- Job: carries the free-running side of a small robot arm's shoulder, opposite the motor.
- An M3 bolt on the shoulder axis clamps a bearing's inner ring to this piece through a 5 mm diameter spacer. A 7 mm washer and a lock nut sit on the outside.
- It stands in a pocket 29.2 × 9.2 mm in the turntable, whose floor is 43 mm below the axis.
- Two 2.9 mm screws enter the foot from below by 6.5 mm, 10.5 mm either side of centre and at mid-thickness.
- Ribs on the arm sweep over its top, 21 mm and more from the axis.
- Load at the bolt: the weight of arm and payload, 3 N, taken in any direction, and 21 N fore and aft if the arm is blocked while the base turns. No shoulder torque reaches it.
- Indoor classroom use; 50 needed a year.

The loads are small, so what counts is that the bolt stays square and the axis doesn't lean. The pocket sets a foot of 29 × 9 mm, and I carry that section straight up. Pushed sideways by 3 N at 43 mm, solid PETG at about 2,000 MPa bends 3 × 43³ / (3 × 2000 × 1762) = 0.02 mm. Fore and aft, 21 N puts about 21 × 43 / 1261 = 0.7 MPa on the foot.

A flat plate is the easiest print, and lying on its face its layers run up the load path. It is solid, so the clamped bolt has no infill to crush. The bolt hole is 3.3 mm, straight through. The plate ends 18 mm above the axis, and its top corners are cut off by 4.5 mm, which keeps them within 20.6 mm of the axis, inside the arm's ribs. The two foot pilots are 2.3 mm and 8 mm deep, leaving 1.5 mm beyond the screw tips.

CAD program (CadQuery, mm):

```python
"""Pivot cheek."""

import cadquery as cq

SHOULDER_Z = 55
EDGE = 0.4
LARGE_PILOT = 2.3
M3_CLEAR = 3.3
CHEEK_PILOT_L = 8
TABLE_Z = 9
TABLE_T = 4
TABLE_TOP = TABLE_Z + TABLE_T
CHEEK_W, CHEEK_T, CHEEK_TOP, CHEEK_CORNER, CHEEK_SCREW_X, CHEEK_POCKET = 29, 9, 18, 4.5, 10.5, 1
CHEEK_FOOT = TABLE_TOP - CHEEK_POCKET - SHOULDER_Z
SIDES = (-1, 1)

CHEEK_PILOTS = [(side * CHEEK_SCREW_X, 0) for side in SIDES]

# Drawn about the shoulder axis.
cheek = (
    cq.Workplane("XY", origin=(0, CHEEK_FOOT, 0))
    .box(CHEEK_W, CHEEK_TOP - CHEEK_FOOT, CHEEK_T, centered=(True, False, False))
    .edges("|Z and >Y")
    .chamfer(CHEEK_CORNER)
    .faces("|Z")
    .edges()
    .chamfer(EDGE)
    .copyWorkplane(cq.Workplane("XZ", origin=(0, CHEEK_FOOT, CHEEK_T / 2)))
    .pushPoints(CHEEK_PILOTS)
    .hole(LARGE_PILOT, CHEEK_PILOT_L)
    .copyWorkplane(cq.Workplane("XY", origin=(0, 0, CHEEK_T)))
    .pushPoints([(0, 0)])
    .hole(M3_CLEAR, CHEEK_T)
)

result = cheek
```
